Between a turbo pump and its backing pump runs a rubber vacuum hose. This part joins the hose to the turbo pump's outlet.

- Outlet: KF16 flange, 30 mm across, with a centring ring that needs a recess of 17.2 × 2.5. The standard clamp bears on a 15 degree cone behind a 3 mm rim.
- The clamp reaches 6 mm behind the joint's face. Fingers need at least 15 mm more before the hose begins.
- Hose: bore 10, outside 16, held by an ear clamp 7 wide.
- Flow: at most 1.2 m³/h, down to about 1.5 mbar.
- Clean, dry, indoors.
- 80 a year.

Flange, neck and hose tail are all round and share one axis, so the nozzle is turned in one piece from aluminium bar, with no welded joint to leak. It is then cleaned for vacuum.

The face follows the KF16 standard. Behind it a neck 20 across runs to 25 mm, so the hose begins 19 mm clear of the clamp.

The tail is 22 long. Three barbs of 11 stretch the 10 mm hose by a tenth, and each falls back to 10 behind its edge, so the hose grips when pulled. Its tip is 9.6, for an easy start.

The bore is 8. That leaves 1 mm of wall under the barbs, and a wider bore would thin it further.

CAD program (CadQuery, mm):

```python
"""Backing nozzle."""

import math
import cadquery as cq

KF16_D = 30
KF16_RECESS = 17.2
KF16_DEPTH = 2.5
KF16_RIM = 3
KF16_TUBE = 20
KF16_BORE = 16
KF_TAPER = math.tan(math.radians(15))
HOSE_BORE = 10
NOZZLE_NECK = 25
NOZZLE_L = 47
NOZZLE_BORE = 8
KF16_BACK = [(KF16_TUBE, KF16_RIM + KF_TAPER * (KF16_D - KF16_TUBE) / 2), (KF16_D, KF16_RIM)]
BARBS = [(HOSE_BORE - 0.4, NOZZLE_L - NOZZLE_NECK), *[(d, NOZZLE_L - NOZZLE_NECK - 5 * k) for k in (1, 2, 3) for d in (HOSE_BORE + 1, HOSE_BORE)]]


def turned(*profile):
    """Revolves a profile of (diameter, z) about z."""
    return (
        cq.Workplane("XZ")
        .polyline([(d / 2, z) for d, z in profile])
        .close()
        .revolve(360, (0, 0, 0), (0, 1, 0))
    )


def kf16_flange(length, bore=KF16_BORE):
    """A KF16 flange with its face on z = 0 and its tube up to length."""
    return turned((bore, length), (KF16_TUBE, length), *KF16_BACK, (KF16_D, 0), (KF16_RECESS, 0), (KF16_RECESS, KF16_DEPTH), (bore, KF16_DEPTH))


def hose_tail():
    """Three barbs for the backing hose, whose end lies on z = 0."""
    return turned((NOZZLE_BORE, NOZZLE_L - NOZZLE_NECK), *BARBS, (HOSE_BORE, 0), (NOZZLE_BORE, 0))


result = kf16_flange(NOZZLE_NECK, NOZZLE_BORE).union(hose_tail().translate((0, 0, NOZZLE_NECK)))
```
